A turntable's hollow spindle runs in one crossed roller bearing. This part holds the bearing's inner ring against the spindle's shoulder, and turns with it.

What it meets, from the bearing's rear face:
- Inner ring: 120 mm bore with 1.25 mm edges, flat out to 142 mm, where a rubber seal begins
- Spindle: its end face lies 0.3 mm below the bearing's face (0.13 to 0.35 mm with tolerances), with eight M5 threads on a 106 mm circle, first at the top
- Spindle tail: 92 mm across, passing through to the rear
- A fixed cover 14.8 mm behind the bearing; screw heads must clear it

Load: 126 N m of tilt. A thrust of 608 N presses the spindle's shoulder against the bearing from the front. Grease and indoor air. 120 a year.

The tilting moment puts at most 4 x 126/(8 x 0.106) = 594 N on one screw, and the thrust goes through the shoulder, not the screws. The ring's real job is to stay flat while it bridges from the screws to the bearing. I make it of C45 steel, 8 mm thick, turned from tube.

Its outside is 134 mm. That bears on the inner ring over about 5 mm and stays 4 mm clear of the seal's edge. The bore is 92.1 mm, so the spindle's tail centres it with 0.05 mm all round, and its front edge is chamfered 0.8 mm to clear the corner at the tail's foot.

Because the bearing stands proud of the spindle, the ring must never touch the spindle's end; a plain flat face does that only if the screws are tightened lightly. They pull 8.25 mm inside the edge of the bearing's flat face, and so dish the ring. Its stiffness term is 8³ x ln(134/92.1)/12 = 16 mm³. At the usual 6 N m, or 6 kN a screw, its inner edge would move 48000 x 8.25/(2π x 210000 x 16) x 14.4 = 0.27 mm. That closes the smallest gap of 0.13 mm, and the bore would see some 340 MPa, about where C45 yields. So the screws get 2 N m and medium thread locker: 2 kN each is still three times the 594 N, and the edge moves only 0.09 mm. The M5 heads end 13 mm behind the bearing and leave 1.8 mm to the cover.

CAD program (build123d, mm):

```python
"""Inner clamp ring. The origin lies on the spindle's axis in the turntable's face, and y runs to the rear: the bearing's rear face is at y = 69."""

import math
from dataclasses import dataclass
from build123d import *

Y = Vector(0, 1, 0)
TAIL_D = 92
MAIN_B = 25
MAIN_Y = 44
RING_Y = MAIN_Y + MAIN_B
RING_T = 8
INNER_RING_D = 134
INNER_CIRCLE = 106
PITCH = {3: 0.5, 4: 0.7, 5: 0.8, 6: 1, 8: 1.25}
TAP_DRILL = {3: 2.5, 4: 3.3, 5: 4.2, 6: 5, 8: 6.8}
POINT = math.tan(math.radians(31))  # a 118 degree drill point's height over its radius
MOUTH = 0.3  # lead-in of tapped and reamed holes


@dataclass
class Holes:
    """Like holes that enter a face at these points, along way. kind: drill, tap or ream."""

    at: list
    way: Vector
    d: float
    depth: float
    kind: str = "drill"
    through: bool = False
    seat: tuple = (0, 0)  # counterbore: diameter, depth
    sink: float = 0  # countersink

    @property
    def drill_d(self):
        return {"drill": self.d, "tap": TAP_DRILL.get(self.d), "ream": round(round(self.d, 1) - (0.15 if self.d < 13 else 0.25), 2)}[self.kind]

    @property
    def drill_depth(self):
        return self.depth + (0 if self.through else {"drill": 0, "tap": 2.5 * PITCH.get(self.d, 0), "ream": 1.5}[self.kind])

    @property
    def mouth_d(self):
        return self.sink or (self.d + 2 * MOUTH if self.kind != "drill" else 0)

    def places(self, down=None):
        """A place in each hole, with z pointing out of it: on the screw's seat, or so far down."""
        down = self.seat[1] if down is None else down
        return [Location(Plane(Vector(p) + self.way * down, z_dir=-self.way)) for p in self.at]


def section(rows, axis=Axis.Y):
    """Half the section of a round piece from rows of (diameter, place on the axis, chamfer)."""
    with BuildSketch() as half:
        Polygon(*[(d / 2, s) if axis == Axis.Y else (s, d / 2) for d, s in chamfered(rows)], align=None)
    return half.sketch


def chamfered(rows):
    """The rows with each chamfered corner made into two."""
    out = []
    for before, row, after in zip(rows[-1:] + rows[:-1], rows, rows[1:] + rows[:1]):
        if len(row) == 2:
            out.append(row)
            continue
        for other in (before, after):
            part = row[2] / math.hypot((other[0] - row[0]) / 2, other[1] - row[1])
            out.append((row[0] + (other[0] - row[0]) * part, row[1] + (other[1] - row[1]) * part))
    return out


def drill(*groups):
    """Takes groups of holes out of the part that is being built."""
    for h in groups:
        if h.seat[0]:
            rows = [(0, 0), (h.seat[0], 0), h.seat, (h.d, h.seat[1])]
        elif h.mouth_d:
            rows = [(0, 0), (h.mouth_d, 0), (h.d, (h.mouth_d - h.d) / 2)]
        else:
            rows = [(0, 0), (h.d, 0)]
        rows.append((h.d, h.depth))
        if h.drill_depth > h.depth:
            rows += [(h.drill_d, h.depth), (h.drill_d, h.drill_depth)]
        rows.append((0, h.drill_depth + (0 if h.through else POINT * h.drill_d / 2)))
        tool = Solid.revolve(section(rows).face(), 360, Axis.Y).rotate(Axis.X, -90)
        with Locations(*h.places(0)):
            add(tool, mode=Mode.SUBTRACT)


def about_y(d, count, y, first=0):
    """Points on a circle round the table's axis, clockwise from the top."""
    return [(d / 2 * math.sin(a), y, d / 2 * math.cos(a)) for a in (math.radians(first + 360 * k / count) for k in range(count))]


INNER_RING_ROWS = [(TAIL_D + 0.1, RING_Y, 0.8), (INNER_RING_D, RING_Y, 0.5), (INNER_RING_D, RING_Y + RING_T, 0.5), (TAIL_D + 0.1, RING_Y + RING_T, 0.5)]
INNER_RING_HOLES = Holes(about_y(INNER_CIRCLE, 8, RING_Y + RING_T), -Y, 5.5, RING_T, through=True)

with BuildPart() as ring:
    revolve(section(INNER_RING_ROWS), Axis.Y)
    drill(INNER_RING_HOLES)

result = ring.part
```
